Design the housing that carries a hand-turned shutter's shaft on our evaporator's wall, 20 a year.

From the wall, outward:
- Wall port: flat recess 48.3 x 0.85 mm, 35 mm bore, six M6 holes on 58.7 mm, 11 mm washers. An FKM gasket, 48.15 x 37 x 2 mm, lies in the recess and should be dented by a quarter.
- Shaft: 11.95 mm, with a 16 mm collar from 13.8 to 15.8 mm.
- Bush: 15.06 x 8 mm, just inside the collar, which runs on it.
- Bonnet: spigot 19.95 x 22 mm with an O-ring, flange 37 mm across with three M3 screws on 28 mm. Its end stays 0.2 mm off the collar. One M3 must line up with an M6, as the bonnet's stop sets the shutter level.

It bears 1 bar and about 0.5 N m. The gasket must be leak-testable with helium.

The stop's angle must not drift, so this is a plain CF40 flange whose screws fix it, not a rotatable one. I turn flange and boss from one piece of 304L, with no weld to leak.

- The knife edge lies 0.65 mm behind the face. With the port's 0.85 mm that leaves 1.5 mm for the 2 mm gasket, a dent of 25 %.
- The boss ends 38 mm from the wall: 15.8 to the collar's top, 0.2 of play, 22 of spigot.
- At 37 mm across it leaves 3 mm of metal outside the M3 threads and stays 5.3 mm clear of the washers.
- The 20 mm bore is 24.7 mm deep, so its floor lies 0.5 mm below the collar.

Both seats are bored in one chucking, which keeps the two bearings in line. A slot 2 x 0.5 mm across the face lets helium reach the gasket.

The model, in CadQuery:

```python
"""Shutter housing."""

import math
import cadquery as cq

PITCH = {2: 0.4, 3: 0.5, 4: 0.7, 5: 0.8, 6: 1, 8: 1.25}
CORE = {2: 1.6, 3: 2.5, 4: 3.3, 5: 4.2, 6: 5, 8: 6.8}
M3_TAP, TAP_RUN_OUT = 8, 3  # a blind M3's depth; pitches drilled beyond a thread
EDGE = 0.3
CF_D = 69.9
CF_T = 12.7
CF_PCD = 58.7
CF_BOLTS = 6
CF_HOLE = 6.7
CF_RECESS, CF_KNIFE, CF_KNIFE_FOOT, CF_ROOT = 48.3, 41.9, 41.3, 0.75
CF_TIP, CF_FLOOR, CF_SLOPE = 0.65, 1.2, math.tan(math.radians(20))
LEAK_SLOT_W, LEAK_SLOT_H = 2, 0.5
CF_CHAMFER = 0.5
LEAD_IN = 0.8
STEM_END_PLAY = 0.2
STEM_COLLAR_T = 2
BONNET_D = 37
SPIGOT_D = 20
SPIGOT_L = 22
BONNET_PCD = 28
STEM_THROAT, COLLAR_ROOM = 13, 0.5  # the shaft's passage between the bush's seat and the wall; the gap from the collar to the floor of the 20 mm bore
BUSH_L = 8
TOP_BUSH_D = 15
COLLAR_DEPTH = SPIGOT_L + STEM_END_PLAY
BONNET_WELL = COLLAR_DEPTH + STEM_COLLAR_T + COLLAR_ROOM
SHUTTER_BOSS_L = 38
SHUTTER_COLLAR = SHUTTER_BOSS_L - COLLAR_DEPTH
SHUTTER_BUSH = SHUTTER_COLLAR - STEM_COLLAR_T - BUSH_L


def turned(*corners):
    """A round piece, from the corners of its half section as (diameter, z)."""
    return (
        cq.Workplane("XZ")
        .polyline([(d / 2, z) for d, z in corners])
        .close()
        .revolve(360, (0, 0, 0), (0, 1, 0))
    )


def tapped(d, depth):
    """A blind tapped hole down from z = 0."""
    floor = -depth - TAP_RUN_OUT * PITCH[d]
    return turned((0, 0), (d, 0), (d, -depth), (CORE[d], -depth), (CORE[d], floor), (0, floor - 0.3 * CORE[d]))


def knife_edge(outside):
    """Corners of a CF40 knife edge as (diameter, depth), from that diameter inward."""
    return [(outside, CF_TIP + (outside - CF_KNIFE) / 2 * CF_SLOPE), (CF_KNIFE, CF_TIP), (CF_KNIFE_FOOT, CF_FLOOR)]


def cf_recess():
    """The gasket's recess and knife edge of a CF40 face, up from z = 0."""
    recess = turned((0, 0), (CF_RECESS, 0), *knife_edge(CF_RECESS), (0, CF_FLOOR))
    return recess.edges(">Z").fillet(CF_ROOT)


def cf_flange():
    """A solid CF40 flange, its sealing face on z = 0 and looking down."""
    return (
        cq.Workplane("XY")
        .circle(CF_D / 2)
        .extrude(CF_T)
        .edges("%CIRCLE")
        .chamfer(CF_CHAMFER)
        .faces(">Z")
        .workplane()
        .polarArray(CF_PCD / 2, 0, 360, CF_BOLTS)
        .hole(CF_HOLE)
        .cut(cf_recess())
        .cut(cq.Workplane("XY").box(LEAK_SLOT_W, CF_D, LEAK_SLOT_H, centered=(True, True, False)))
    )


boss = (
    cq.Workplane("XY", origin=(0, 0, CF_T))
    .circle(BONNET_D / 2)
    .extrude(SHUTTER_BOSS_L - CF_T)
    .faces(">Z")
    .edges()
    .chamfer(EDGE)
)

well_floor = SHUTTER_BOSS_L - BONNET_WELL
bore = turned(
    (0, 0),
    (STEM_THROAT, 0),
    (STEM_THROAT, SHUTTER_BUSH),
    (TOP_BUSH_D, SHUTTER_BUSH),
    (TOP_BUSH_D, well_floor - EDGE),
    (TOP_BUSH_D + 2 * EDGE, well_floor),
    (SPIGOT_D, well_floor),
    (SPIGOT_D, SHUTTER_BOSS_L - LEAD_IN),
    (SPIGOT_D + 2 * LEAD_IN, SHUTTER_BOSS_L),
    (0, SHUTTER_BOSS_L),
)

m3 = tapped(3, M3_TAP).val()
bonnet_holes = (
    cq.Workplane("XY", origin=(0, 0, SHUTTER_BOSS_L))
    .polarArray(BONNET_PCD / 2, 0, 360, 3)
    .eachpoint(lambda loc: m3.moved(loc), useLocalCoordinates=True)
)

result = cf_flange().union(boss).cut(bore).cut(bonnet_holes)
```
